Needed: 150 a year of the ring that joins a drone's removable nose cone to its body and carries the equipment in the nose.

Datum: the joint plane between body skin and cone, x forward, z up from the body's axis.

- Both skins are 1.6 mm thick. Outer half width is 77.3 mm at x = -20, 74.0 at 0 and 70.3 at 22. At x = 0 the skin reaches 77 mm up and 79 mm down, nearly an ellipse.
- The cone is held by four M3 screws at x = 11, y = ±49, above and below.
- An equipment bracket bears on a face at x = -12, with M4 screws at y = ±50, z = -8 and 16. On the bracket's front lie three steel discs of 118 mm diameter, centred on the axis, from x = -9 to 0; they go in from the front.
- The bracket's shelf, 84 mm wide, passes aft through the ring with a box on it; together they fill z = -35 to 30, and screw heads under the shelf reach z = -37.2. A slot in a frame at x = -228 holds the shelf's aft end up and down.
- Load: 4 kg at 125 m/s², 500 N, either way along x or downward.
- Leads must pass. Outdoors, -15 to 40 °C.

Two skins and a bracket meet here, on a tapering oval. I print it in PA12, since the taper, the web and the slanted screw holes then come in one piece.

The ring is 42 mm long. Its rear part is bonded into the body skin and its front part is a seat for the cone, both with 0.1 mm of clearance. Printing can miss the width of 145 mm by about 0.3%, or 0.2 mm a side, so before bonding I sand the ring where it binds, until the lower and upper halves of the body skin close on it and the cone slides home. The front wall is about 6.3 mm thick, which holds a 5 mm long M3 insert.

An 8 mm web closes the rear and takes the bracket. It holds 6 mm long M4 inserts. When the equipment is thrown aft it presses on the web; thrown forward, it pulls the inserts with 500 / 4 = 125 N each on average. Thrown down, it loads the screws sideways with less than 125 N each on average, since the frame at the shelf's aft end bears a part.

The web's window is 87 x 72 mm, so the shelf has 1.5 mm on each side. Two slots of 40 x 16 mm, above and below it, let leads through and save weight. The discs stand 3 mm ahead of the web and cover nearly all of both slots, so only leads up to 3 mm thick get past them.

CAD program (FreeCAD, mm):

```python
"""Nose collar. Bonded into the shells; the nose cone seats on its front half, the payload bracket on its web.

x counts along the aircraft: the joint plane between body skin and cone lies at x = 1350.
"""

import math
import FreeCAD as App
import Part
from FreeCAD import Vector

RIGHT, LEFT, UPPER, LOWER = -1, 1, 1, -1
HANDS = (RIGHT, LEFT)
X = Vector(1, 0, 0)
BODY = [(-25, 96, 94, 66, 9, 3.2), (150, 106, 103, 102, 9, 3.2), (200, 109, 106, 112, 9, 3.2), (300, 113, 111, 126, 5.5, 3), (600, 118, 117, 126, 2.8, 2.8),
        (850, 118, 115, 126, 2.5, 2.5), (1050, 111, 111, 121, 2.3, 2.3), (1170, 101, 106, 110, 2.2, 2.2), (1350, 74, 77, 79, 2.1, 2.1),
        (1480, 50, 53, 52, 2, 2), (1603, 21, 21, 21, 2, 2)]
CONE_X = 1350
NOSE_R = 21.6
SHELL = 1.6
DRAFT = 1.5
SEAM = 0.5
COLLAR_X, COLLAR_WALL, COLLAR_WEB, COLLAR_FIT, CONE_SCREWS = (1330, 1372), 8, 8, 0.1, (1361, 49)
BRACKET_Z = -35
BRACKET_W = 84
BRACKET_X = COLLAR_X[0] + COLLAR_WEB
BRACKET_SCREWS = [(50 * hand, z) for hand in HANDS for z in (-8, 16)]
SCORER = (184, 82, 62)


def tan(angle):
    return math.tan(math.radians(angle))


def body_row(x):
    """Half width, height, depth and fullness at x, on curves that never overshoot the rows; a ball ends the nose."""
    last_x, last_r = BODY[-1][:2]
    if x > last_x:
        radius = math.sqrt(max(NOSE_R ** 2 - (x - last_x + math.sqrt(NOSE_R ** 2 - last_r ** 2)) ** 2, 1))
        return [radius, radius, radius, 2, 2]
    k = min(max(sum(row[0] <= x for row in BODY) - 1, 0), len(BODY) - 2)
    rates = [[(v - u) / (b[0] - a[0]) for u, v in zip(a[1:], b[1:])] for a, b in zip(BODY, BODY[1:])]
    slopes = [rates[0], *([2 * p * q / (p + q) if p * q > 0 else 0 for p, q in zip(a, b)] for a, b in zip(rates, rates[1:])), rates[-1]]
    h = BODY[k + 1][0] - BODY[k][0]
    t = (x - BODY[k][0]) / h
    return [(1 + 2 * t) * (1 - t) ** 2 * a + t * (1 - t) ** 2 * h * p + t * t * (3 - 2 * t) * b + t * t * (t - 1) * h * q
            for a, b, p, q in zip(BODY[k][1:], BODY[k + 1][1:], slopes[k], slopes[k + 1])]


def spline(points, ends):
    """The cubic spline through the points at parameters 0, 1, 2 and so on, with the given end tangents."""
    first, last = points[0] + ends[0] * (1 / 3), points[-1] - ends[1] * (1 / 3)
    poles = [p * 6 for p in points[1:-1]]
    poles[0] = poles[0] - first * 1.5
    poles[-1] = poles[-1] - last * 1.5
    weights = [3.5, *[4] * (len(poles) - 2), 3.5]
    for k in range(1, len(poles)):
        poles[k] = poles[k] - poles[k - 1] * (1 / weights[k - 1])
        weights[k] -= 1 / weights[k - 1]
    poles[-1] = poles[-1] * (1 / weights[-1])
    for k in reversed(range(len(poles) - 1)):
        poles[k] = (poles[k] - poles[k + 1]) * (1 / weights[k])
    curve = Part.BSplineCurve()
    curve.buildFromPolesMultsKnots([points[0], first, *poles, last, points[-1]], [4, *[1] * (len(points) - 2), 4],
                                   [float(k) for k in range(len(points))], False, 3)
    return curve.toShape()


def arch(x, side, inset=0.0, count=16):
    """The outline across the back or the belly at x, inset under the skin."""
    (w, up, down, back, belly), ahead = body_row(x), body_row(x + 1)
    h, rise, n = (up, ahead[1] - up, back) if side == UPPER else (down, ahead[2] - down, belly)
    fine, lean = [], tan(DRAFT) * min((BODY[-1][0] - min(x, BODY[-1][0])) / 200, 1)
    for k in range(401):
        c, s = math.cos(k * math.pi / 400), math.sin(k * math.pi / 400) ** (2 / n) if 0 < k < 400 else 0
        fine.append(complex((w - lean * h * s) * math.copysign(abs(c) ** (2 / n), c), h * s))
    run = [0]
    for a, b in zip(fine, fine[1:]):
        run.append(run[-1] + abs(b - a))
    edge = w - inset * math.hypot(1, ahead[0] - w)
    points = [Vector(x, edge, 0)]
    for k in range(1, count):
        s = run[-1] * k / count
        i = sum(r <= s for r in run) - 1
        way = (fine[i + 1] - fine[i]) / (run[i + 1] - run[i])
        p = fine[i] + way * (s - run[i]) + 1j * way * inset * math.hypot(1, (ahead[0] - w) * way.imag ** 2 + rise * way.real ** 2)
        points.append(Vector(x, p.real, side * p.imag))
    points.append(Vector(x, -edge, 0))
    ends = [Vector(0, -lean, way * side).normalize() * (run[-1] / count) for way in (1, -1)]
    return spline(points, ends)


def oval(x, inset=0.0):
    return Part.Wire([arch(x, UPPER, inset), arch(x, LOWER, inset)])


def steps(start, end, count):
    return [start + (end - start) * k / count for k in range(count + 1)]


def loft(wires):
    return Part.makeLoft(wires, True, False, False, 8)


def seat(solid, x, y, side=UPPER):
    """The place on a skin over (x, y), and the way square to the skin and outward."""
    line = Part.makeLine(Vector(x, y, -200), Vector(x, y, 200))
    point = max((v.Point for v in line.common(solid).Vertexes), key=lambda p: side * p.z)
    face = min(solid.Faces, key=lambda f: f.distToShape(Part.Vertex(point))[0])
    return point, face.normalAt(*face.Surface.parameter(point))


def slot(y, z, length, width):
    """A slot through the web, long across the aircraft."""
    x, r, e = COLLAR_X[0], width / 2, (length - width) / 2
    a, b = Vector(x, y - e, z - r), Vector(x, y + e, z - r)
    c, d = Vector(x, y + e, z + r), Vector(x, y - e, z + r)
    edges = [Part.LineSegment(a, b), Part.Arc(b, Vector(x, y + e + r, z), c),
             Part.LineSegment(c, d), Part.Arc(d, Vector(x, y - e - r, z), a)]
    return Part.Face(Part.Wire([edge.toShape() for edge in edges])).extrude(X * COLLAR_WEB)


nose = loft([oval(x) for x in steps(CONE_X + SEAM, BODY[-1][0], 8)])
seats = [seat(nose, CONE_SCREWS[0], hand * CONE_SCREWS[1], side) for hand in HANDS for side in (UPPER, LOWER)]

part = loft([oval(x, SHELL + COLLAR_FIT) for x in steps(*COLLAR_X, 3)])
part = part.cut(loft([oval(x, COLLAR_WALL) for x in steps(BRACKET_X, COLLAR_X[1] + 1, 2)]))

width, height = BRACKET_W + 3, SCORER[2] + 10
window = Part.makeBox(COLLAR_WEB, width, height, Vector(COLLAR_X[0], -width / 2, BRACKET_Z + SCORER[2] / 2 - height / 2))
window = window.makeFillet(2, [e for e in window.Edges if e.BoundBox.XLength > COLLAR_WEB / 2])
part = part.cut(window)
for y, z in [(0, 52), (0, -54)]:
    part = part.cut(slot(y, z, 40, 16))
for y, z in BRACKET_SCREWS:
    part = part.cut(Part.makeCylinder(2.5, COLLAR_WEB, Vector(COLLAR_X[0], y, z), X))  # M4 inserts
for point, normal in seats:
    part = part.cut(Part.makeCylinder(2, 20, point - normal * 10, normal))  # M3 inserts

result = part
Part.show(result)
```
